This part carries the little finger's driven link on a force-feedback glove and swings sideways with the finger. Datum: the link's axis, along y; x forward, z out of the hand's back.

- Swivel shaft: 5 mm, upright at x −31, y 6, held from z −6 to 1.6; head 7 × 1.5 with a flat. A fin behind it on the box, 80° wide, radius 5.2 to 8, reaching down to z −4, must limit the swing to 50°.
- Cap: lands on z 0, x −15 to 11, 28 wide, arms 3.5. Screws 1.7 × 12 pass its 4.6 mm at x −12.6 and 8.6, y ±12.25. A block 8 wide and 4.8 deep hangs from its −y arm at x 0.
- Shared with the cap: a 9.6 mm bush, y 10.95 to 12.2; a servo horn, 6 mm hub, arm 3.4 × 1 back to x −8.8, y 12.2 to 13.2.
- Link: body y −7.2 to 5, palm face 6.4 from the axis, tail tooth at y −7.2 to −4.05 with its stop face at 150° from x toward z, radius 8 to 10.9; stop it at −50° and 110°, counted from x toward the palm. Its bracket has a web of radius 5.2 that reaches y 10.9, and on it an 8 mm trunnion that runs in the bush.

Loads: 1 N m on a link stop; 10 N sideways, 166 mm from the swivel. Forty a year.

The side force sizes the hub. 10 N at 166 mm is 1.66 N m, which puts about 260 N on the fin. A 15 mm hub with a 130° notch bears it on 12.9 mm², so 20 MPa, and PA12 stands about 45. I can therefore print it in nylon powder, flat, and machine only what must fit: the shaft's seat is reamed, the screw pilots are drilled, and the seats of cap, horn and bush are milled.

The tongue to the hub is cranked 6 mm to reach the swivel. A chin under the rear bar stops the link at 110°. It bears 9 to 12 mm out along the link, so 1 N m presses it with about 95 N. A ledge on it catches the tail's tooth at −50°.

The horn's seat is 0.04 mm shallow, so closing the cap clamps the horn. The bush's seat is 0.2 mm longer than the bush needs, so that the cap alone backs it. The block's notch is 8.3 mm wide with a lead-in, and locates the cap over its screw pilots.

CAD program (FreeCAD, mm):

```python
"""Little yoke."""

import math
import FreeCAD as App
import Part
from FreeCAD import Vector

X, Y, Z = Vector(1, 0, 0), Vector(0, 1, 0), Vector(0, 0, 1)
ORIGIN = Vector(0, 0, 0)
PILOT = 1.35
SPOT = 3.7
PLAY, LEAD = 0.2, 0.3
HUB_R, HUB_LOW, HUB_TOP = 7.5, -6, 1.6
SHAFT_D = 5
KEY_D, KEY_H, KEY_FLAT = 7, 1.5, 2.7
KEYED = 180  # the head's flat faces the wrist, which keeps the wiper of the angle sensor on the shaft's top off its track's gap
BOSS_LOW = 2.5
STOP_IN, STOP_OUT, STOP_LOW, NOTCH = 5.2, 8, -4, 130  # a fin stands in a notch of the hub
REACH, CRANK = 31, 6
YOKE_W, YOKE_IN, YOKE_REAR, YOKE_BAR, YOKE_FRONT, YOKE_LOW, YOKE_R = 28, 21, -15, -11.2, 11, -7.5, 1.6
ARM_Y = (YOKE_W + YOKE_IN) / 4
CAP_SCREWS = [(x, way * ARM_Y) for x in (-12.6, 8.6) for way in (1, -1)]
CAP_TOP = 5.8
EDGE_ROUND = 1
BLOCK_L = 8
BLOCK_H = 4.8
BLOCK_PLAY = 0.3
HORN_SQUEEZE = 0.04
YOKE_SLOT = 1.2
NOSE_ROOM_R = 2
HORN_D = 6
HORN_Y1 = 13.2
HORN_L = 8.8
HORN_W = 3.4
HORN_T = 1
LINK_W = 10
ROOT_H = 6.4
PAD_Y = -7.2
KEEPER_Y = -2.2
FLEXION = (-50, 110)  # a stretched hand takes -45 and a fist 105; the yoke stops both ends, 10 degrees inside the servo's travel
CHIN_REACH = 12
CHIN_REAR = -13
TOOTH_ANGLE = 150
TOOTH_Y = KEEPER_Y - SPOT / 2
WEB_R = 5.2
WEB_Y1 = 10.9
TRUNNION_D = 8
RING_D = 9.6
RING_RELIEF = 0.2
RING_Y1 = HORN_Y1 - HORN_T
NOSE_ROOM, NOSE_ROOM_Y, SHOULDER_X = CAP_TOP + PLAY, WEB_Y1 + PLAY, (RING_D + TRUNNION_D) / 4


def heading(degrees):
    """A direction across the hinge axes, in x and z."""
    return Vector(math.cos(math.radians(degrees)), 0, math.sin(math.radians(degrees)))


def prism(points, along):
    return Part.Face(Part.makePolygon(points + points[:1])).extrude(along)


def rod(at, along, d, length):
    return Part.makeCylinder(d / 2, length, at, along)


def pilot(at, along, engaged):
    return rod(at, along, PILOT, engaged + 0.6)


def reamed(at, along, d, depth, lead=LEAD):
    sink = d / 2 + lead
    return rod(at, along, d, depth).fuse(Part.makeCone(sink, 0, sink, at, along))


def sector(inner, outer, angle, low, high):
    """A piece of a ring about z, centred on -x."""
    points = [Vector(inner, 0, low), Vector(outer, 0, low), Vector(outer, 0, high), Vector(inner, 0, high)]
    profile = Part.Face(Part.makePolygon(points + points[:1]))
    profile.rotate(ORIGIN, Z, 180 - angle / 2)
    return profile.revolve(ORIGIN, Z, angle)


def slot(x, y, separation, width, height):
    """A slot along x, extruded to both sides of the parting face."""
    r, x0, x1 = width / 2, x - separation / 2, x + separation / 2
    wire = Part.Wire([
        Part.LineSegment(Vector(x0, y - r, -height), Vector(x1, y - r, -height)).toShape(),
        Part.Arc(Vector(x1, y - r, -height), Vector(x1 + r, y, -height), Vector(x1, y + r, -height)).toShape(),
        Part.LineSegment(Vector(x1, y + r, -height), Vector(x0, y + r, -height)).toShape(),
        Part.Arc(Vector(x0, y + r, -height), Vector(x0 - r, y, -height), Vector(x0, y - r, -height)).toShape(),
    ])
    return Part.Face(wire).extrude(Z * (2 * height))


def stop_notch():
    return sector(STOP_IN - LEAD, STOP_OUT + 1, NOTCH, STOP_LOW - 0.5, BOSS_LOW)


def key_recess():
    """The hub's keyed recess for its shaft's head, with the seat's lead-in."""
    d, flat = KEY_D + 2 * PLAY, KEY_FLAT + PLAY
    key = rod(Vector(0, 0, HUB_LOW), Z, d, KEY_H)
    key = key.cut(Part.makeBox(d, d, KEY_H, Vector(flat, -d / 2, HUB_LOW)))
    key.rotate(ORIGIN, Z, KEYED)
    return key.fuse(Part.makeCone(SHAFT_D / 2 + LEAD, SHAFT_D / 2 - LEAD, 2 * LEAD, Vector(0, 0, HUB_LOW + KEY_H)))


def yoke_blank():
    blank = Part.makeBox(YOKE_FRONT - YOKE_REAR, YOKE_W, -YOKE_LOW, Vector(YOKE_REAR, -YOKE_W / 2, YOKE_LOW))
    blank = blank.cut(Part.makeBox(YOKE_W, YOKE_IN, -YOKE_LOW, Vector(YOKE_BAR, -YOKE_IN / 2, YOKE_LOW)))
    corners = [e for e in blank.Edges
               if abs(e.CenterOfMass.z - YOKE_LOW / 2) < 0.01 and abs(e.CenterOfMass.x - YOKE_BAR) > 1]
    blank = blank.makeFillet(YOKE_R, corners)
    return blank.makeFillet(EDGE_ROUND, [e for e in blank.Edges if e.CenterOfMass.z < YOKE_LOW + 0.01])


def mouth(x, y, width):
    """The lead-in round a slot in the parting face of the yoke, from the flexion axis to x"""
    r = width / 2
    groove = prism([
        Vector(0, y - r - LEAD, 0),
        Vector(0, y + r + LEAD, 0),
        Vector(0, y + r, -LEAD),
        Vector(0, y - r, -LEAD),
    ], X * x)
    end = Part.makeCone(r, r + LEAD, LEAD, Vector(x, y, -LEAD), Z, 180)
    end.rotate(Vector(x, y, 0), Z, -90 if x > 0 else 90)
    return groove.fuse(end)


def horn_seat(width):
    """Half in the yoke and half in its cap: a round for the horn's hub, open so that a driver reaches its screw, and a slot for its arm"""
    y = HORN_Y1 - HORN_T / 2
    return rod(ORIGIN, Y, HORN_D, YOKE_W).multiFuse([
        slot(-HORN_L / 2, y, HORN_L, width, HORN_W / 2),
        mouth(-HORN_L, y, width),
    ])


def trunnion_seat(deeper=0.0):
    """Half in the yoke and half in its cap: the seat of the trunnion's bush, and room for the bracket's web"""
    return rod(ORIGIN, Y, RING_D, RING_Y1 + deeper).multiFuse([
        mouth(SHOULDER_X, RING_Y1 + deeper - LEAD, 2 * LEAD),
        slot(0, NOSE_ROOM_Y - NOSE_ROOM_R, 2 * WEB_R, 2 * NOSE_ROOM_R, NOSE_ROOM),
    ])


def flexion_stops():
    """The chin's front face ends flexion, and its ledge extension; the link's tail swings past the rest of it"""
    along, palm, ledge = heading(-FLEXION[1]), heading(-FLEXION[1] - 90) * ROOT_H, TOOTH_ANGLE - FLEXION[0]
    nose = heading(ledge) * (ROOT_H / math.cos(math.radians(ledge + FLEXION[1] - 270)))
    low = palm + along * CHIN_REACH
    # The link's tail swings in a round about the flexion axis
    front = palm + along * math.sqrt(YOKE_BAR ** 2 - ROOT_H ** 2)
    top = Vector(YOKE_BAR, 0, 0)
    middle = (front + top).normalize() * -YOKE_BAR
    outline = Part.makePolygon([
        top,
        Vector(YOKE_REAR, 0, 0),
        Vector(YOKE_REAR, 0, YOKE_LOW + EDGE_ROUND),
        Vector(CHIN_REAR, 0, low.z),
        low,
        front,
    ])
    chin = Part.Face(Part.Wire(outline.Edges + [Part.Arc(front, middle, top).toShape()]))
    chin = chin.extrude(Y * (PAD_Y - LINK_W / 2))
    chin.translate(Y * (LINK_W / 2))
    tooth = prism([heading(ledge) * -CHIN_REAR, Vector(CHIN_REAR, 0, low.z), low, nose], Y * (PAD_Y - TOOTH_Y + LEAD))
    tooth.translate(Y * (TOOTH_Y - LEAD))
    return chin.fuse(tooth).removeSplitter()


crank = -CRANK

hub = Vector(-REACH, -crank, 0)
yoke = yoke_blank()
web = prism([
    Vector(-REACH + 2, -crank - 6, HUB_LOW),
    Vector(YOKE_REAR + 1, -11, HUB_LOW),
    Vector(YOKE_REAR + 1, 11, HUB_LOW),
    Vector(-REACH + 2, -crank + 6, HUB_LOW),
], Z * -HUB_LOW)
yoke = yoke.fuse(web).removeSplitter()
yoke = yoke.fuse(rod(hub + Z * HUB_LOW, Z, 2 * HUB_R, HUB_TOP - HUB_LOW)).removeSplitter()
for recess in (stop_notch(), key_recess()):
    recess.translate(hub)
    yoke = yoke.cut(recess)
yoke = yoke.fuse(flexion_stops()).removeSplitter()

# The seat is a little shallow, so that the yoke presses the horn into the cap
seat = horn_seat(YOKE_SLOT)
seat.translate(Z * HORN_SQUEEZE)
yoke = yoke.cut(seat)
# The cap's shoulder alone backs the bush
yoke = yoke.cut(trunnion_seat(RING_RELIEF))

# The notch leads the cap's block in, and brings the cap's holes over their pilots
half, depth = (BLOCK_L + BLOCK_PLAY) / 2, BLOCK_H + PLAY
yoke = yoke.cut(prism([
    Vector(-half - LEAD, 0, 0),
    Vector(-half, 0, -LEAD),
    Vector(-half, 0, -depth),
    Vector(half, 0, -depth),
    Vector(half, 0, -LEAD),
    Vector(half + LEAD, 0, 0),
], Y * -YOKE_W))

# The reamed seat of the swivel's shaft
yoke = yoke.cut(reamed(hub + Z * HUB_TOP, -Z, SHAFT_D, HUB_TOP - HUB_LOW))
for x, y in CAP_SCREWS:
    yoke = yoke.cut(pilot(Vector(x, y, 0), -Z, -YOKE_LOW))

result = yoke.removeSplitter()
Part.show(result)
```
